- Right front leg of a small walking toy. It is also the link that moves the rear leg.
- Datum: the crank pin's axis. The second pin is 50 mm to the rear.
- Both pins have a 4.5 mm journal, 5.3 mm long between a collar on the body's side and barbs outside, 5.35 mm wide. The leg turns fully on the first and swings on the second.
- The sole's centre of curvature lies 22 mm from the crank pin, 95 degrees down from the line to the second pin.
- Load at the sole: 12 N upwards and 6 N of friction fore and aft.
- Indoors, in sun up to 50 °C. The outer side is in full view.
- 50,000 a year.

The two pins and the sole fix an L shape. I mould it in ABS, which stays stiff at 50 °C and has a good surface, and hollow it from the body's side so that the visible face stays closed except for the bores and one window.

The leg is 5 mm thick, which leaves 0.3 mm of end play on the 5.3 mm journals. The bores are 4.75 mm for easy running. The limbs are 8.5 mm wide, which leaves about 1.8 mm on both sides of each bore, and the foot ends in a radius of 4.25 mm that rolls on the floor.

Walls and outer skin are 1.25 mm. Friction of 6 N at the sole, 26 mm below the crank pin, bends the arm by 158 N·mm there. The shin leans by up to nearly 20 degrees as the toy walks, so the 12 N upwards can add 12 × 22 × sin 20° = 90 N·mm. The sum of 248 N·mm falls to about 142 N·mm where the arm narrows to a 6 mm waist. That is about 6.5 MPa, so the hollow section is ample. A 1 mm rib crosses the shin's pocket.

CAD program (build123d, mm):

```python
"""Right front leg."""

from math import cos, radians, sin, tan
from build123d import *

def way(angle, length=1.0):
    """A step of that length at that angle in a sketch."""
    return Vector(cos(radians(angle)), sin(radians(angle))) * length


DRAFT = 1
SLIGHT = 0.6  # draft of a post where the call gives none; the pockets have DRAFT
RUN = 0.25  # play of a plastic pivot, on the diameter
LEAD = 0.3  # lead-in chamfers
PIN_D = 4.5
BORE_D = PIN_D + RUN
LEG_W, LEG_T, LEG_WALL, LEG_EDGE = 8.5, 5, 1.25, 0.6
LINK, SHIN, KNEE = 50, 22, -95
WAIST, WAIST_W, WAIST_STEP, WAIST_FALL = (21.3, 39.3), 6, 0.7, 0.7
WAIST_L = WAIST[1] - WAIST[0] - 0.2
LEG_WINDOW, LEG_WINDOW_W = (8, 19.5), 4.2
SHIN_RIB = 12.5
ON_FLOOR = (Align.CENTER, Align.CENTER, Align.MIN)


def post(at, d, foot, tip, draft=SLIGHT):
    """A round boss or core of diameter d at its tip, which widens towards its foot."""
    r = d / 2 + abs(tip - foot) * tan(radians(draft))
    base = Plane((*tuple(at)[:2], foot), z_dir=(0, 0, tip - foot))
    return Solid.make_cone(r, d / 2, abs(tip - foot), base) if draft else Solid.make_cylinder(r, abs(tip - foot), base)


def bore(at, d, mouth, floor, lead=LEAD, draft=0):
    """A hole of diameter d at its floor, with a lead-in at its mouth."""
    return post(at, d, mouth, floor, draft) + post(at, d, mouth, mouth + (lead if floor > mouth else -lead), 45)


def leg_pocket(start, end, width, angle=0.0):
    """A cored pocket between two places along a limb."""
    with BuildSketch(mode=Mode.PRIVATE) as pocket:
        with Locations(way(angle, (start + end) / 2)):
            RectangleRounded(abs(end - start), width, 0.8, rotation=angle)
    return pocket.sketch.face()


def make_left_front_leg():
    pocket_w, clear = LEG_W - 2 * LEG_WALL, BORE_D / 2 + LEG_WALL
    with BuildPart() as leg:
        with BuildSketch() as side:
            SlotCenterPoint(way(KNEE, SHIN / 2), way(KNEE, SHIN), LEG_W)
            Rectangle(WAIST[0], LEG_W, align=(Align.MIN, Align.CENTER))
            Rectangle(LINK, WAIST_W, align=(Align.MIN, Align.CENTER))
            with Locations((WAIST[1], 0)):
                Rectangle(LINK - WAIST[1], LEG_W, align=(Align.MIN, Align.CENTER))
            with Locations((LINK, 0)):
                Circle(LEG_W / 2)
        extrude(amount=LEG_T, taper=DRAFT)
        fillet(leg.edges().group_by(Axis.Z)[-1], LEG_EDGE)
        with Locations((sum(WAIST) / 2, 0)):
            Box(WAIST_L, LEG_W, WAIST_STEP, align=ON_FLOOR, mode=Mode.SUBTRACT)
        with BuildSketch(Plane.XZ):  # the waist falls away to a step at the rear end
            Polygon((WAIST[0], LEG_T), (WAIST[1] - LEG_EDGE / 2, LEG_T - WAIST_FALL), (WAIST[1] + LEG_EDGE / 2, LEG_T), align=None)
        extrude(amount=LEG_W, both=True, mode=Mode.SUBTRACT)
        extrude(leg_pocket(*LEG_WINDOW, LEG_WINDOW_W + 0.2), LEG_T, taper=DRAFT, mode=Mode.SUBTRACT)
        pockets = [
            leg_pocket(clear, SHIN_RIB - 0.5, pocket_w, KNEE),
            leg_pocket(SHIN_RIB + 0.5, SHIN + 1, pocket_w, KNEE),
            leg_pocket(clear + 0.8, WAIST[0] - LEG_WALL, pocket_w),
            leg_pocket(WAIST[1] + LEG_WALL, LINK - clear, pocket_w),
        ]
        extrude(pockets, LEG_T - LEG_WALL, taper=DRAFT, mode=Mode.SUBTRACT)
        waist_pocket = leg_pocket(WAIST[0] + 0.5, WAIST[1] - 0.5, WAIST_W - 2 * LEG_WALL)
        extrude(waist_pocket, LEG_T - LEG_WALL - WAIST_FALL, taper=DRAFT, mode=Mode.SUBTRACT)
        for at in ((0, 0), (LINK, 0)):
            add(bore(at, BORE_D, 0, LEG_T), mode=Mode.SUBTRACT)
    return leg.part


left = make_left_front_leg()
with BuildPart() as leg:
    add(left)
    mirror(about=Plane.XY, mode=Mode.REPLACE)

result = leg.part
```
